The body of a knee cutting guide carries a tilting cradle and two adjusting screws. Datum: middle of its top face; y to the back, z up.

- The cradle pivots along y at z 8.5 on a 5 mm screw, which clamps a 6 mm thick eye with 600 N. Tilted fully, the cradle comes down to z 0.
- Two nuts, 13.94 wide and 12 long, lie at x ±18.5, z -23 to -2.5. Levers enter them from above. Travel in y: left -3.3 to 3.9, right ±2.7, ending on solid stops. Side force 80 N.
- Their screws lie at z -17, with an 8 mm journal in front and a 4 mm tip behind. A 2 mm pin at y -11.7 must keep each in.
- An 8 x 5 mm bar hangs from the back: front face at y 6.9, top at z -11, M3 screw at z -17.
- Steam at 134 °C; flushable.
- 60 a year.

Bearings, nut guides and pivot must stay true to one another, so they are cut in one block. Stainless 303 machines freely and stands steam. At 60 a year, milling in four set-ups needs no tool.

The block is 63 x 28 x 25 mm. Each nut runs in a pocket 14 mm wide, whose walls take the 80 N and keep the nut from turning. Pocket lengths, 19.2 and 17.4 mm, are nut plus travel, so their ends are the stops. Both pockets go right through from top to bottom: levers enter above, and water drains below.

At least 4.7 mm of wall remains in front for the journals and 4.1 mm behind for the tips. The retaining pins go up from below, beside each journal.

A lug 11 mm wide and 6 mm thick rises from the top as the pivot's eye. The bar sits in a groove 8.1 mm wide that keeps it square, so one M3 screw is enough. A low pad, 1.5 mm high, stands on the front, at the upper left.

The model, in CadQuery:

```python
"""Guide body."""

import cadquery as cq
from math import cos, radians, sin, tan

PITCH = {2: 0.4, 2.5: 0.45, 3: 0.5, 4: 0.7, 5: 0.8, 6: 1, 8: 1.25, 10: 1.5, 12: 1.75}
GUIDE_W, GUIDE_D, GUIDE_H, GUIDE_R, GUIDE_PAD_X, GUIDE_PAD_H, KNOB_X, KNOB_Z = 63, 28, 25, 7, -6, 8, 18.5, -17
LUG_W, LUG_D, VARUS_Z, VARUS_SWING, SLOPE_Z, SLOPE_SWING = 11, 6, 8.5, 8, 9, 10
TRUNNION_D = 5
KNOB_JOURNAL = 8
KNOB_TIP = 4
KNOB_PIN_Y = -11.7
NUT_W = 14
NUT_L = 12
NUT_R = 3.2
VARUS_SLANT = 30
LEVER_BALL_Z = -6.5
STEM_W = 8
STEM_Y = 6.9
STEM_ZS = (-82, -11)


def sind(a):
    return sin(radians(a))


def cosd(a):
    return cos(radians(a))


def tand(a):
    return tan(radians(a))


GUIDE_FRONT, GUIDE_BACK = -GUIDE_D / 2, GUIDE_D / 2
STEM_SCREW_Z = STEM_ZS[1] - 6
VARUS_STROKE = [round((KNOB_X * (1 - cosd(a)) + (VARUS_Z - LEVER_BALL_Z) * sind(a)) / tand(VARUS_SLANT), 1) for a in (-VARUS_SWING, VARUS_SWING)]
SLOPE_STROKE = [round((SLOPE_Z - LEVER_BALL_Z) * sind(a), 1) for a in (-SLOPE_SWING, SLOPE_SWING)]
NUT_WAYS = [(-KNOB_X, VARUS_STROKE), (KNOB_X, SLOPE_STROKE)]
KNOB_GROOVE_D, KNOB_PIN_D, KNOB_PIN_L = 5.6, 2, 12
KNOB_PINS = [(side * (KNOB_X - KNOB_GROOVE_D / 2 - KNOB_PIN_D / 2 - 0.1), KNOB_PIN_Y) for side in (-1, 1)]

half = GUIDE_W / 2
body = (
    cq.Workplane("XY", origin=(0, 0, -GUIDE_H))
    .box(GUIDE_W, GUIDE_D, GUIDE_H, centered=(True, True, False))
    .edges("|Y and >Z").fillet(GUIDE_R)
    .edges("|Y and <Z").fillet(1)
)
lug = (
    cq.Workplane("XY", origin=(0, 0, -1))
    .box(LUG_W, LUG_D, VARUS_Z + LUG_W / 2 + 1, centered=(True, True, False))
    .edges("|Y and >Z").fillet(LUG_W / 2 - 0.1)
)
pad = (
    cq.Workplane("XY", origin=(1 - half, GUIDE_FRONT - 1.5, -GUIDE_PAD_H))
    .box(GUIDE_PAD_X + half - 1, 1.5, GUIDE_PAD_H - 1, centered=False)
    .edges("|Y and <X and <Z").fillet(0.4)
    .edges("|Y and >X and <Z").fillet(2)
    .edges("|Y and >X and >Z").fillet(1)
    .edges("|Y and <X and >Z").fillet(GUIDE_R - 1)
)
body = body.union(lug).union(pad)

trunnion = cq.Workplane("XZ").center(0, VARUS_Z).circle(TRUNNION_D / 2).extrude(LUG_D / 2, both=True)
body = body.cut(trunnion)

for x, (front, back) in NUT_WAYS:
    nut_way = (
        cq.Workplane("XY", origin=(x, (front + back) / 2, -GUIDE_H))
        .box(NUT_W, NUT_L + back - front, GUIDE_H, centered=(True, True, False))
        .edges("|Z").fillet(NUT_R - 0.1)
    )
    journal = cq.Workplane("XZ").center(x, KNOB_Z).circle(KNOB_JOURNAL / 2).extrude(GUIDE_BACK)
    tip = cq.Workplane("XZ").center(x, KNOB_Z).circle(KNOB_TIP / 2).extrude(-GUIDE_BACK)
    body = body.cut(nut_way).cut(journal).cut(tip)

pins = (
    cq.Workplane("XY", origin=(0, 0, -GUIDE_H))
    .pushPoints(KNOB_PINS)
    .circle(KNOB_PIN_D / 2)
    .extrude(KNOB_PIN_L + 0.5)
)
stem = (
    cq.Workplane("XY", origin=(0, STEM_Y, -GUIDE_H - 1))
    .box(STEM_W + 0.1, GUIDE_BACK - STEM_Y, STEM_ZS[1] + 0.2 + GUIDE_H + 1, centered=(True, False, False))
    .edges("|Y and >Z").fillet(2.2)
)
body = body.cut(pins).cut(stem)

# A blind thread, with its core hole two pitches deeper.
screw = cq.Workplane("XZ", origin=(0, STEM_Y, STEM_SCREW_Z))
thread = screw.circle(3 / 2).extrude(7)
core = screw.circle((3 - PITCH[3]) / 2).extrude(7 + 2 * PITCH[3])
body = body.cut(thread).cut(core)

result = body
```
